Six round openings in a cloth-covered panel each hold a fixed cup with a watch turning inside. Each opening needs a ring that frames it and hides the raw edges. That makes 12,000 a year.

Zero is the panel's front face, on the cup's axis. The cloth is 0.5 mm thick, with a hole 89.4 mm across. Inside that hole lies the fixed cup's flange: 89 mm across, 1.5 mm thick, its inner edge at 79 mm. At one spot the flange is cut back to a flat 43.7 mm from the axis, with a small moulding stub on it, and this must be hidden too.

The turning cup is 76 mm across and stands 2 mm proud of the panel; nothing may touch it. Neighbouring openings are 100 mm apart, so stay within 98 mm. The ring carries no load, but fingers and watch bracelets brush past it whenever a watch goes in or out.

This ring is there to be looked at and gets brushed by steel bracelets, so it is moulded in ABS and chromed.

It is 83 mm inside and 93 mm outside. The bore stays 3.5 mm clear of the turning cup all round, and two rings one above the other keep 7 mm between them.

The front is a half round of 2.5 mm radius. There is no edge to catch a bracelet, and plating builds up on sharp corners.

Behind, the ring seats on the outer 3 mm of the flange, where it is glued. A skirt 1 mm deep goes round the flange with 0.3 mm of play and rests on the cloth. It centres the ring, covers the cloth's cut edge by 1.8 mm and encloses the flat with its stub.

The model, in CadQuery:

```python
"""Trim ring."""

import cadquery as cq

CLOTH_T = 0.5
WIDE_PLAY = 0.3
RING_R, RING_W = 46.5, 5
OUTER_R, FLANGE_R, FLANGE_T = RING_R - RING_W, 44.5, 1.5  # the outer cup's flange lies under the ring

seat = FLANGE_R + WIDE_PLAY
ring = (
    cq.Workplane("XZ")
    .moveTo(OUTER_R, -FLANGE_T)
    .lineTo(seat, -FLANGE_T)
    .lineTo(seat, -CLOTH_T)
    .lineTo(RING_R, -CLOTH_T)
    .lineTo(RING_R, -FLANGE_T)
    .threePointArc((RING_R - RING_W / 2, -FLANGE_T - RING_W / 2), (OUTER_R, -FLANGE_T))
    .close()
    .revolve(360, (0, 0, 0), (0, 1, 0))
)

result = ring
```
